On the end of a hollow drive shaft in a robot's wrist, a bearing, a shim and a bevel pinion must be clamped against a shoulder with about 10 kN, whatever the shim's thickness. The shaft's end has an M30x1 thread, 6 mm long beyond the face to be clamped. That face lies at the bottom of a 40 mm recess in the pinion, and another gear turns 8 mm in front of it. The shaft runs at up to 2,950 rpm in grease; tooth thrust pushes the pinion away from the part. The mesh may have to be reset, so it must come off again. 300 a year.

A ring nut takes up any shim thickness, which a circlip in a fixed groove could not. The recess leaves no room for a hook spanner at the side. The nut is therefore 38 mm outside, 1 mm clear all round, and is turned from the front by a socket spanner in four slots.

It is 6 mm long, level with the shaft's end and 2 mm short of the next gear. That gives six turns of thread. At 10 kN they shear at about 35 MPa.

Tightening takes about 42 N m. Shared by four slots at 17 mm radius, that is some 620 N on each. The slots are 5 mm wide and 1.5 mm deep, so each flank sees roughly 100 MPa. Undoing the locked nut loads it about three times as hard, and mild steel would burr, so I use tempered 42CrMo4. The nut is turned and threaded from tube, which leaves little to bore, and the slots are milled.

Friction alone could let the nut work loose, on a shaft that starts, stops and reverses all day. Backed off by 2 mm, it would rub on the next gear. Its thread is therefore wiped free of grease and set in medium-strength thread locker, afresh at each reset. At about 10 MPa on 565 mm² of thread, the locker brings the torque to undo the nut to some 125 N m. The slot flanks then see about 300 MPa, which tempered 42CrMo4 bears.

The part in CadQuery (millimetres):

```python
"""Tube nut, where it sits on the shaft: z runs along the shaft toward its end. The clamping face is at z = 944, the slotted face at z = 950."""

import cadquery as cq

FOREARM_LENGTH = 975
LEAD = 0.5
TUBE_END = FOREARM_LENGTH - 25
MITRE_BACK = 31
NUT_FACE = FOREARM_LENGTH - MITRE_BACK
TUBE_THREAD = 30  # wiped free of grease and set in medium-strength thread locker

nut = (
    cq.Workplane("XY", origin=(0, 0, NUT_FACE))
    .circle(38 / 2)
    .circle(TUBE_THREAD / 2)
    .extrude(TUBE_END - NUT_FACE)
    .edges("%CIRCLE")
    .chamfer(LEAD)
)

slot = cq.Workplane("XY", origin=(0, 0, TUBE_END - 1.5)).rect(48, 5).extrude(1.5)
for turn in (45, 135):
    nut = nut.cut(slot.rotate((0, 0, 0), (0, 0, 1), turn))

result = nut
```
